A parked line robot is kept in line on a dock by small idle rollers that touch the edges of a metal strip, 90 mm wide and 12 thick, as it creeps in at up to 0.5 m/s. Each roller turns on a fixed upright steel pin of 6 mm, whose axis is 56 mm from the strip's middle, between two aluminium ears 27 mm apart. It takes up to 100 N, gets no grease, and stands in rain and frost; 480 a year.

Without grease, and at 480 pieces a year, a plain bore is cheaper than a bearing and has nothing to rust. Acetal runs dry on steel and takes up little water, so the bore keeps its size in the rain. I turn the roller from bar.

The pressure on the pin is 100 / (6 × 26.4) = 0.6 MPa. The bore slides at only 0.5 × 6 / 20 = 0.15 m/s, so wear should be slow.

A diameter of 20 mm puts the roller's face 46 mm from the strip's middle, which leaves 1 mm of play on each side. The length of 26.4 mm leaves 0.3 mm to each ear. The bore is 6.2 mm, so the roller still turns when it is cold or dirty. Chamfers of 1 mm keep the end edges from catching on the ears.

The part in CadQuery (millimetres):

```python
"""Side roller."""

import cadquery as cq


def size(span):
    return span[1] - span[0]


EARS_Z = ((161, 166), (193, 198))
SIDE_ROLLER_D = 20
SIDE_PIN = (6, 40)

SIDE_ROLLER_Z = (EARS_Z[0][1] + 0.3, EARS_Z[1][0] - 0.3)


def make_side_roller():
    bore, long = SIDE_PIN[0] + 0.2, size(SIDE_ROLLER_Z)
    return (
        cq.Workplane("XY")
        .circle(SIDE_ROLLER_D / 2)
        .extrude(long)
        .faces("<Z or >Z")
        .edges()
        .chamfer(1)
        .cut(cq.Workplane("XY").circle(bore / 2).extrude(long))
    )


result = make_side_roller()
```
